Seven of these per instrument, 2,800 a year. Each joins a slide of filters, slits or dichroic mirrors to its small ball carriage and to the lead screw that drives it. Take x along the rail from the carriage's centre, y across and z up from the rail's base, in mm.

The carriage is 22.5 long and 17 wide, its top at z 8, with M2 threads at (±4, ±6); its +y side is the reference. A lead screw, 4 mm in diameter and with 4 mm of travel a turn, runs along x at y 0, z 17, in a bought barrel nut, 7 mm in diameter and 15 long, lying across. Screw and rail won't be perfectly parallel. Thrust is 25 N at most.

Slides bolt flat to a face at y 8 or y -8, with M3 at x 12, z 24 and 32. Those at -8 have their lower edge at z 18. A 6 x 6 magnet at z 33 faces +x toward a position sensor. The next shoe is 24 away.

The slide must follow the rail, not the screw. So the nut isn't fixed: it lies in a cross slot 7.04 mm wide and 0.6 mm longer than that in height. It can shift up, down and sideways with the screw, but has only 0.04 mm of play along the drive. The spare height also lets it roll about 2.4° either way with the screw, which at 4 mm a turn adds up to 0.05 mm. A reversal can so lose 0.09 mm, besides the play in the nut's own thread, and each position must be approached from the same side. The screw passes through a 5.4 mm hole.

I mill the shoe from 6061-T6. A 3 mm foot is screwed to the carriage, and a 1.5 mm lip bears on the reference side to set it square. The upright is 12 mm long and 16 mm thick, with slide faces on both sides, so one shape serves every slide. Beside the nut slot 2.5 mm of metal remains on each side.

On the -y side a ledge at z 18 carries the slide's lower edge. The magnet sits 3 mm deep in the front face, with the rest standing out toward the sensor. Over the foot and lip the shoe is 19 mm wide.

CAD program (CadQuery, mm):

```python
"""Shoe. Its lip lies against the carriage's reference side, and the slides at y -8 stand on its ledge. The barrel nut floats in the slot, across the screw both ways."""

import cadquery as cq

CLEAR = {2: 2.4, 3: 3.4, 4: 4.5, 5: 5.5}
MAGNET_SEAT = 6.1
CARRIAGE_7 = (22.5, 17, 8, 8, 12)
BEAM_V = 28
SCREW_V = 17
MAGNET_V = 33
SHOE_U, SHOE_W, SHOE_FOOT, SHOE_TOP, SHOE_LIP, BLADE_HOLES = (-7, 7, 19), 16, 3, 38, 1.5, [(12, -4), (12, 4)]
NUT_SLOT = (7.04, 0.6)
SCREW_WAY = 5.4
HOME_MAGNET_L = 6
BLADE_W = 20
SLIT_T = 1


def drilled(d, depth, origin):
    """A blind hole along -x that ends in the drill's point."""
    return (
        cq.Workplane("XY", origin=origin)
        .polyline([(0, 0), (0, d / 2), (-depth, d / 2), (-depth - 0.3 * d, 0)])
        .close()
        .revolve(360, (0, 0, 0), (1, 0, 0))
    )


NUT_U = sum(SHOE_U[1:]) / 2

(heel, upright, toe), side, seat, half = SHOE_U, CARRIAGE_7[1] / 2, CARRIAGE_7[2], SHOE_W / 2
ledge = BEAM_V - BLADE_W / 2

foot = (
    cq.Workplane("YZ", origin=(heel, 0, 0))
    .polyline([
        (-half - SLIT_T, seat),
        (side, seat),
        (side, seat - SHOE_LIP),
        (side + SHOE_LIP, seat - SHOE_LIP),
        (side + SHOE_LIP, seat + SHOE_FOOT),
        (-half - SLIT_T, seat + SHOE_FOOT),
    ])
    .close()
    .extrude(toe - heel)
)
post = (
    cq.Workplane("YZ", origin=(upright, 0, 0))
    .polyline([
        (-half - SLIT_T, seat),
        (half, seat),
        (half, SHOE_TOP),
        (-half, SHOE_TOP),
        (-half, ledge),
        (-half - SLIT_T, ledge),
    ])
    .close()
    .extrude(toe - upright)
)

carriage_holes = (
    cq.Workplane("XY", origin=(0, 0, seat))
    .rarray(*CARRIAGE_7[3:], 2, 2)
    .circle(CLEAR[2] / 2)
    .extrude(SHOE_FOOT)
)
nut_slot = (
    cq.Workplane("XZ", origin=(NUT_U, half, SCREW_V))
    .slot2D(sum(NUT_SLOT), NUT_SLOT[0], 90)
    .extrude(SHOE_W + SLIT_T)
)
screw_way = (
    cq.Workplane("YZ", origin=(upright, 0, SCREW_V))
    .circle(SCREW_WAY / 2)
    .extrude(toe - upright)
)
blade_holes = (
    cq.Workplane("XZ", origin=(0, half, BEAM_V))
    .pushPoints(BLADE_HOLES)
    .circle(3 / 2)
    .extrude(SHOE_W)
)

result = (
    foot.union(post)
    .cut(carriage_holes)
    .cut(nut_slot)
    .cut(screw_way)
    .cut(drilled(MAGNET_SEAT, HOME_MAGNET_L / 2, (toe, 0, MAGNET_V)))
    .cut(blade_holes)
)
```
